- Bends the end joint of a robot thumb as its middle joint bends.
- Datum: anchor pin at (0, 0), x toward the pin in the thumb's end segment.
- Anchor: hardened pin, 2.97 mm across. Far end: 2 mm hardened dowel at (24.75, 0), in a slot 2.2 mm wide.
- Between them it runs in a 2.5 mm slot. The middle joint's axle, 2.97 mm across, crosses that slot; with the thumb open its centre is at (7.1, −2.5), and it moves away as the thumb bends.
- Load: 28 N of compression when the thumb presses with 15 N.
- Little play allowed. Greased, indoors.
- 1,000 a year.

Strength is no issue here: 28 N on a strip of 2 × 2.6 mm stays below 20 MPa, even 0.9 mm off the line of the pins. The slots and the axle decide the shape.

The narrower slot is 2.2 mm, so the link is 2 mm thick, which also gives the pins a good length to bear on. It is laser-cut from 301 spring steel, with reamed holes of 3.0 and 2.03 mm for low play.

A straight strip would hit the axle. Half its width plus the axle's radius is 1.3 + 1.5 = 2.8 mm, and there are only 2.5 mm between their centrelines. So I set the strip 0.9 mm to the other side near the anchor and let it return toward the far eye. That leaves about 0.5 mm to the axle with the thumb fully open. The eyes have 2.7 and 2.2 mm radii, and 3 mm hollows blend them into the strip.

CAD program (CadQuery, mm):

```python
"""Tip coupler."""

from math import acos, cos, radians, sin
import cadquery as cq

PLAY = 0.03
AXLE_D = 3
DOWEL_D = 2
COUPLER_T = 2
COUPLER_W = 2.6
BASE_L = 56
MIDDLE_OPEN = -11
MIDDLE_L = 22.6
TIP_OPEN = 8
TIP_ANCHOR = 52.3 + 6.6j
TIP_HEAD = -7 - 5.8j


def unit(angle):
    return complex(cos(angle), sin(angle))


def turned(p, angle):
    return p * unit(radians(angle))


def xy(p):
    return p.real, p.imag


TIP_COUPLER_L = abs(MIDDLE_L + turned(TIP_HEAD, TIP_OPEN) - turned(TIP_ANCHOR - BASE_L, -MIDDLE_OPEN))


def outline(*discs):
    """The belt that runs anticlockwise round discs (x, y, r); a negative r is a hollow."""
    runs = []
    for (x0, y0, r0), (x1, y1, r1) in zip(discs, discs[1:] + discs[:1]):
        a, b = complex(x0, y0), complex(x1, y1)
        out = (b - a) / abs(b - a) * unit(-acos((r0 - r1) / abs(b - a)))
        runs.append((a + r0 * out, b + r1 * out))
    belt = cq.Workplane("XY").moveTo(*xy(runs[0][0]))
    for (_, q), (following, _) in zip(runs, runs[1:] + runs[:1]):
        belt = belt.lineTo(*xy(q)).tangentArcPoint(xy(following), relative=False)
    return belt.close()


length = TIP_COUPLER_L
thickness = COUPLER_T
holes = (AXLE_D, DOWEL_D)
bow = 0.9

first, second = ((x, 0, d / 2 + 1.2) for x, d in zip((0, length), holes))
half, blend = COUPLER_W / 2, 3
low = [(5, bow - half - blend, -blend), (length - 5, -half - blend, -blend)]
high = [(length - 5, half + blend + bow / 2, -blend), (5, bow + half + blend, -blend)]

result = (
    outline(first, *low, second, *high)
    .moveTo(0, 0)
    .circle(AXLE_D / 2)
    .moveTo(length, 0)
    .circle((DOWEL_D + PLAY) / 2)
    .extrude(thickness / 2, both=True)
)
```
